A panel saw's portal stands on a low base. This member links the machine's central bed to the base's end plate and carries one side of a column.

- Spans 1,207 mm from the bed's side face (datum) to the end plate; welded at both ends.
- Underside 210 mm and top 490 mm above the floor, level with the bed.
- On top, a 24 mm column pad covers 779 to 1,207 mm from the datum. A cable opening beside the member limits its width to 145 mm.
- Two 6 mm foot cheeks meet the underside at 940 and 1,034 mm.
- Load: up to 3.5 kN down through the pad. The column must not tilt noticeably.
- The welded base goes through a stress-relief furnace, then is painted.
- 180 a year.

Stiffness decides here, not strength. I take box section, 140 x 280 mm with 5 mm walls, in S235, which welds well and needs only sawing to 1,207 mm. The 280 mm height fills the space between underside and top, and 140 mm stays clear of the cable opening.

Its second moment is about 4.2 x 10⁷ mm⁴. Even if the 3.5 kN stood at mid-span instead of nearly over the foot, the sag would be 3,500 x 1,207³ / (48 x 210,000 x 4.2 x 10⁷) = 0.015 mm. A closed section also resists twisting when the column is pushed sideways.

Welding shuts both ends, and trapped air would build pressure in the furnace. One 7 mm hole in the middle of the underside lets it out. There it is 330 mm from the nearest foot cheek, and no dust falls in.

CAD program (FreeCAD, mm):

```python
"""Base tube, lying along x with z up.

The origin is the tube's centre: 603.5 from the bed's side face and 140 above the underside.
"""

import FreeCAD as App
import Part
from FreeCAD import Vector

VENT_D = 7  # in the underside of each tube that is welded shut at both ends
HALF_LENGTH = 1850
TUBE_W, TUBE_H, TUBE_WALL = 140, 280, 5  # wall
BED_X = 565
BED_HALF = BED_X + TUBE_W / 2
BASE_PLATE_T = 8
BASE_TUBE_L = HALF_LENGTH - BASE_PLATE_T - BED_HALF


def rounded_bar(length, width, height, radius):
    """A bar along x, centred on the origin, with its long edges rounded."""
    bar = Part.makeBox(length, width, height, Vector(-length / 2, -width / 2, -height / 2))
    long_edges = [e for e in bar.Edges if e.BoundBox.XLength > length / 2]
    return bar.makeFillet(radius, long_edges)


def box_section(length, width, height, wall):
    outside = rounded_bar(length, width, height, 2 * wall)
    inside = rounded_bar(length, width - 2 * wall, height - 2 * wall, wall)
    return outside.cut(inside)


def vent(height, wall):
    """Through the middle of a box section's underside."""
    return Part.makeCylinder(VENT_D / 2, wall, Vector(0, 0, -height / 2))


def make_base_tube():
    tube = box_section(BASE_TUBE_L, TUBE_W, TUBE_H, TUBE_WALL)
    return tube.cut(vent(TUBE_H, TUBE_WALL))


result = make_base_tube()
Part.show(result)
```
